Six of these stand in a row in the plastic power socket of a servo motor and bring in three phases, earth and two spares.

- The plug accepts flat blades 1.8 x 0.8 mm, standing 5 mm above the socket's floor, at 3.8 mm pitch.
- The floor is 2.2 mm thick, of glass-filled PBT, with a through slot of 1.2 x 0.8 mm for each contact.
- Contacts go in from the plug side and must hold while the plug is pushed on and pulled off. Sealing resin is added afterwards.
- A 0.75 mm² lead is soldered on behind the floor.
- 4.7 A continuous, 16.9 A for short peaks.
- 360,000 a year.

The plug's contacts do the springing, so this one can be a plain flat blank. Brass C260 conducts better than spring bronzes and solders well. It is stamped from 0.8 mm strip, the blade's own thickness, so nothing needs bending.

The blade is 1.8 mm wide and 5 mm high, with a tapered tip to find the plug. It is wider than the slot, so its lower edge forms two shoulders that rest on the floor and take the push of the plug.

Below them the shank has two barbs on each edge, 1.28 mm across in a 1.2 mm slot. They slope on the way in and are square against the pull. Above them a plain part, 1.24 mm wide, fits tightly and keeps the blade upright.

The tail is 1.0 mm wide and stands 3.8 mm out behind the floor for soldering. Behind the blade it is the smallest section, 0.8 mm², and carries 5.9 A/mm² continuously.

CAD program (build123d, mm):

```python
"""Power contact."""

from build123d import *

PRESS = 0.04
POWER_FLOOR = 34
POWER_BLOCK_Y = 31.8
TAB_W = 1.8
TAB_T = 0.8
TAB_H = 5
TAB_TAIL = 6
TAB_SHANK, BARB = 1.2, 0.04


def shape(corners, plane=Plane.XY):
    """A face through corners; a third number rounds its corner."""
    with BuildSketch(plane) as face:
        turning = sum(a[0] * b[1] - a[1] * b[0] for a, b in zip(corners, [*corners[1:], corners[0]]))
        Polygon(*[c[:2] for c in (corners if turning > 0 else corners[::-1])], align=None)
        for radius in {c[2] for c in corners if len(c) > 2}:
            fillet([face.vertices().sort_by_distance((*c[:2], 0))[0] for c in corners if c[2:] == (radius,)], radius)
    return face.sketch


def mirrored(side):
    return side + [(-x, y) for x, y in side[::-1]]


def shank_side(width, tail, held):
    """One edge of a flat contact below the socket's floor: solder tail, two barbs and the pressed shank."""
    root, barb, pitch = width / 2 - 0.1, width / 2 + BARB, held / 3
    return [(root, -tail), (root, -held), (barb, pitch - held), (root, pitch - held), (barb, -pitch), (root, -pitch),
        (width / 2 + PRESS / 2, -pitch / 2), (width / 2 + PRESS / 2, 0)]


def tab_side(width, height):
    """One edge of a contact's point."""
    return [(width / 2, height - width / 2), (width / 4, height)]


POWER_CONTACT = mirrored([*shank_side(TAB_SHANK, TAB_TAIL, POWER_FLOOR - POWER_BLOCK_Y), (TAB_W / 2, 0), *tab_side(TAB_W, TAB_H)])

with BuildPart() as contact:
    extrude(shape(POWER_CONTACT), TAB_T)

result = contact.part
```
